Folding drone arms are thin laminate tubes, 30 mm outside and 27 mm inside. Plastic hinge parts are bonded and screwed to their ends, but the wall holds no thread. A liner inside each end must take the screws.
- Inner arm: M4 screws from two opposite sides, 8 and 30 mm from the liner's hinge end. Their tips reach to 9.3 mm from the axis.
- Outer arm: M3 screws from one side, at the same 8 and 30 mm. Their tips reach to 10.3 mm from the axis. Here the liner stands 4 mm out of the tube, into a 26.8 mm recess.
- Motor leads pass through and need 16 mm clear.
- Epoxy carries most of the bending; the screws hold the joint while it cures and share the load later.
- One liner for both arms is preferred. 24,000 a year.

Both arms use the same distances, 8 and 30 mm, so one liner can serve them if it has both sets of threads: four M4 holes in two opposite pairs, and two M3 holes a quarter turn round. That makes one part at 24,000 a year instead of two at half that.

I turn it from 6061 tube, tap it in a jig and anodise it. The outside is 26.6 mm, which leaves 0.2 mm all round for epoxy in the tube and 0.1 mm in the recess. The wall is 4.3 mm. An M4 screw then has 4 mm of thread and an M3 screw 3 mm, one diameter each, and no tip reaches the bore to chafe the leads.

The bore comes out at 18 mm. At 40 mm long, the liner runs 10 mm past the farther screws. Chamfers of 0.4 mm help it into the glue.

The model, in build123d:

```python
"""Tube liner."""

from build123d import *

LINER_D, LINER_WALL, LINER_L, LINER_CHAMFER = 26.6, 4.3, 40, 0.4  # tapped liners, bonded into the tube ends with 0.2 of epoxy
LINER_HOLES = (8, 30)  # from the liner's hinge end


def pin(d, length, at, along, tip=None):
    """A cylinder from a point along a direction; with tip, a cone to that diameter."""
    plane = Plane(at, z_dir=along)
    return Solid.make_cylinder(d / 2, length, plane) if tip is None else Solid.make_cone(d / 2, tip / 2, length, plane)


def tube(d, wall, length):
    with BuildPart() as stock:
        with BuildSketch():
            Circle(d / 2)
            Circle(d / 2 - wall, mode=Mode.SUBTRACT)
        extrude(amount=length)
    return stock.part


LINER_TAPS = [((0, side * LINER_D / 2, s), (0, -side, 0), 4) for s in LINER_HOLES for side in (1, -1)]
LINER_TAPS += [((LINER_D / 2, 0, s), (-1, 0, 0), 3) for s in LINER_HOLES]

with BuildPart() as liner:
    add(tube(LINER_D, LINER_WALL, LINER_L))
    chamfer(liner.edges().filter_by(GeomType.CIRCLE), LINER_CHAMFER)
    for at, along, thread in LINER_TAPS:
        add(pin(thread, LINER_D / 2, at, along), mode=Mode.SUBTRACT)

result = liner.part
```
